- Drives and carries the blade of a combat robot: belt wheel and bearing housing on one axis.
- Datum: the blade's right face; outward is positive.
- Blade: 12.7 mm thick, with a 52 mm bore and six 6.2 mm holes on a 68 mm circle.
- Belt: Z-section V-belt, centred at +8.65 mm, on a pitch diameter of 96 mm.
- Bearings: three of 42 mm outside diameter and 12 mm width, side by side from +11.65 to −24.35 mm. Their outer rings turn with the blade.
- A cap on the blade's far side has a 52 mm bore and six M6 places, alternately threaded and clear.
- A fixed spacer has a 36 mm collar from +12.45 to +14.95 mm, which must find its centre here during assembly.
- Frame wall at +22.15 mm.
- Up to 7,060 rpm, 3.2 N m, hits of 12.5 kN. Mass is critical.
- Yearly need: two.

Belt, blade and bearings must run true to each other, so one aluminium piece carries all three. Groove, spigot and bearing seat are turned in one chucking.

The rim is 101 mm across and 16 mm thick, with a 38 degree groove. A spigot of 51.96 mm goes through the blade and into the cap, so hits pass from blade to bearings over a full ring and not through screws. Its wall over the bearings is 5 mm.

The seat is 41.98 mm, a 0.02 mm press, and 36 mm long. It ends at a 4.35 mm lip with a 37 mm bore, which stops the bearings and centres the spacer's collar.

Three screw holes are threaded M6. The other three have counterbores that sink the heads, because the frame wall is only 6 mm from the rim's face. Six blind pockets of 11 mm, milled from the blade's side, save 20 g. Their floors are flat and 3 mm thick; the 3.3 mm point of a common drill would break through.

The part in FreeCAD (millimetres):

```python
"""Blade pulley. Pulley and bearing housing in one; z runs from its outer face through the blade."""

import math
import FreeCAD as App
import Part
from FreeCAD import Vector

HALF_INCH = 12.7
CLEAR = {3: 3.4, 4: 4.5, 5: 5.5, 6: 6.6}
LEAD_IN = 0.5  # chamfer on bores, spigots and turned edges
BLADE_T = HALF_INCH
SPIGOT_D = 52
SPIGOT_PLAY = 0.04
HUB_CIRCLE = 34
HUB_CLOCK = 28.5
HUB_BORE = 12
HUB_SINK = 6.5
PULLEY_T = 16
PULLEY_PITCH_D = 96
BELT_X = -15
PULLEY_FACE = BLADE_T / 2 + PULLEY_T
PULLEY_POCKET, PULLEY_POCKET_DEPTH, PULLEY_POCKET_CIRCLE = 11, 13, 32.5  # lighten it from the blade's side
V_DATUM = 8.5
V_PITCH_LINE = 2.5
V_DEPTH = 9.5
BLADE_V = 38
RIM_BEVEL = 1
BEARING_D = 42
BEARING_W = 12
BEARINGS = 3
BEARING_PRESS = 0.02
STACK = BEARINGS * BEARING_W / 2
HUB_L = PULLEY_FACE + STACK
LIP_D = 37
BLADE_GROOVE = PULLEY_FACE + BELT_X


def polar(r, degrees):
    return r * math.cos(math.radians(degrees)), r * math.sin(math.radians(degrees))


def around(at, r, count, start):
    return [(at[0] + polar(r, start + 360 * k / count)[0], at[1] + polar(r, start + 360 * k / count)[1]) for k in range(count)]


HUB_SUNK, HUB_TAPPED = around((0, 0), HUB_CIRCLE, 3, HUB_CLOCK + 60), around((0, 0), HUB_CIRCLE, 3, HUB_CLOCK)
PULLEY_POCKETS = around((0, 0), PULLEY_POCKET_CIRCLE, 6, HUB_CLOCK + 30)


def turned(corners):
    """Half a section, as (radius, height), revolved about z."""
    points = [Vector(r, 0, z) for r, z in corners]
    face = Part.Face(Part.makePolygon(points + points[:1]))
    return face.revolve(Vector(0, 0, 0), Vector(0, 0, 1), 360)


def drills(places, d, z, length):
    return [Part.makeCylinder(d / 2, length, Vector(x, y, z)) for x, y in places]


def through(places, d):
    return drills(places, d, -1, HUB_L + 2)


def v_groove(pitch_d, middle, angle, depth=V_DEPTH):
    """The corners of a Z-section groove, from its lower side to its upper."""
    top, slope = pitch_d / 2 + V_PITCH_LINE, math.tan(math.radians(angle / 2))
    half, floor = V_DATUM / 2 + V_PITCH_LINE * slope, V_DATUM / 2 - (depth - V_PITCH_LINE) * slope
    return [(top, middle - half), (top - depth, middle - floor), (top - depth, middle + floor), (top, middle + half)]


def blade_pulley_section():
    """Outside and bore, each from the spigot's end."""
    rim, spigot, seat, lip = PULLEY_PITCH_D / 2 + V_PITCH_LINE, (SPIGOT_D - SPIGOT_PLAY) / 2, (BEARING_D - BEARING_PRESS) / 2, PULLEY_FACE - STACK
    return ([(spigot - LEAD_IN, HUB_L), (spigot, HUB_L - LEAD_IN), (spigot, PULLEY_T), (rim - LEAD_IN, PULLEY_T), (rim, PULLEY_T - LEAD_IN)],
            [(seat + LEAD_IN, HUB_L), (seat, HUB_L - LEAD_IN), (seat, lip), (LIP_D / 2, lip), (LIP_D / 2, 0)])


outside, bore = blade_pulley_section()
rim = outside[-1][0]
pulley = turned([(rim - RIM_BEVEL, 0), (rim, RIM_BEVEL), *v_groove(PULLEY_PITCH_D, BLADE_GROOVE, BLADE_V), *outside[::-1], *bore])
pulley = pulley.cut(drills(HUB_SUNK, HUB_BORE, 0, HUB_SINK))
pulley = pulley.cut(through(HUB_SUNK, CLEAR[6]))
pulley = pulley.cut(through(HUB_TAPPED, 6))
pulley = pulley.cut(drills(PULLEY_POCKETS, PULLEY_POCKET, PULLEY_T - PULLEY_POCKET_DEPTH, PULLEY_POCKET_DEPTH))

result = pulley
Part.show(result)
```
